This part is the backbone of a small muscle-driven finger: it carries a hinge at one end and a muscle on each face. Datum: middle of the root edge, X toward the hinge, Y along the hinge axis, Z out of the face.

- Hinge axis at X 16.3, on a glued wire of 0.4 mm. The finger's hub on it is 1.1 mm in diameter and 3.2 mm long, and must turn freely.
- A film 0.025 mm thick and 4.0 mm wide lies on each face. The faces are 0.6 mm apart, to match a neighbour that continues them. The film has 0.5 mm holes at X 1, Y ±0.8; further down, its two tracks have inner edges at Y ±1.2 from X 5.1 to 11.3.
- An anchor sits on each film at X 0 to 2, with sockets 0.7 mm deep over the same holes. A second anchor floats as low as 0.27 mm over the film at X 6 to 10.

The hinge takes 15 mN toward the root. The muscles are living tissue, and nothing that harms them may leach from the part. Everything works in salty medium at 37 °C. We need 40 a year.

The loads are tiny, so alignment and the hinge decide the shape. I print it in resin, standing on its edge, as one piece 4.4 mm wide and 0.6 mm thick.

A window 3.4 mm wide leaves 0.1 mm on either side of the hub and two rails of 0.5 mm. A 0.6 mm rail bored for the wire would keep only 0.075 mm of wall, so each rail ends in a 1.0 mm eye, which keeps 0.275 mm. Both eyes are drilled to 0.45 mm in one jig, so that they line up, and their outer mouths are chamfered for the wire.

Two 0.4 mm pegs on each face, 0.5 mm high, pass through the film's holes into the anchor's sockets and locate both. Two more at X 7, Y ±0.95 stand 0.05 mm inside the tracks' edges and keep the film straight. They are only 0.15 mm high, so the floating anchor passes over them. All peg tips have a 0.08 mm lead-in.

Bare light-cured resin leaches residues that harm living muscle. So the plate is washed, fully cured and drilled, and then sealed all over with 2 µm of vapour-deposited parylene. That takes only 0.004 mm off the bores' diameter and adds as much to the pegs', so every fit stands.

The part in CadQuery (millimetres):

```python
"""Plate."""

import cadquery as cq

HINGE_X = 16.3
PLATE_W, PLATE_T = 4.4, 0.6
RAIL_W = 0.5
WINDOW_W = PLATE_W - 2 * RAIL_W
WINDOW_X = HINGE_X - 1.5
EYE_D = 1.0  # each rail ends in an eye inside the hub's outline, to leave a wall round the pin
PEG_X, PEG_Y, PEG_D, PEG_H = 1.0, 0.8, 0.4, 0.5  # pegs that locate film and fixed anchor
GUIDE_X, GUIDE_H = 7.0, 0.15  # two low pegs under the moving anchor clock the film by its tracks' inner edges
LEAD_IN = 0.08  # on pegs and the holes that take them
GLUE_PLAY = 0.1  # on the diameter of a peg
BORE_D = 0.45
PIN_CHAMFER = 0.05
TRACK_W, TRACK_PITCH = 0.8, 1.6
GUIDE_Y = TRACK_PITCH - (TRACK_W + PEG_D + GLUE_PLAY) / 2


def pegs(x, y, height):
    length = PLATE_T + 2 * height
    return (
        cq.Workplane("XY", origin=(0, 0, -length / 2))
        .pushPoints([(x, -y), (x, y)])
        .circle(PEG_D / 2)
        .extrude(length)
        .faces("<Z or >Z")
        .edges()
        .chamfer(LEAD_IN)
    )


eye = cq.Workplane("XZ", origin=(HINGE_X, PLATE_W / 2, 0)).circle(EYE_D / 2).extrude(PLATE_W)
bore = cq.Workplane("XZ", origin=(HINGE_X, PLATE_W / 2, 0)).circle(BORE_D / 2).extrude(PLATE_W)
window = cq.Workplane("XY", origin=(WINDOW_X, 0, 0)).box(
    HINGE_X, WINDOW_W, 2 * EYE_D, centered=(False, True, True)
)

plate = (
    cq.Workplane("XY")
    .box(HINGE_X, PLATE_W, PLATE_T, centered=(False, True, True))
    .union(eye)
    .cut(bore)
    .cut(window)
    .faces("<Y or >Y")
    .edges(cq.selectors.RadiusNthSelector(0))
    .chamfer(PIN_CHAMFER)
    .union(pegs(PEG_X, PEG_Y, PEG_H))
    .union(pegs(GUIDE_X, GUIDE_Y, GUIDE_H))
)

result = plate
```
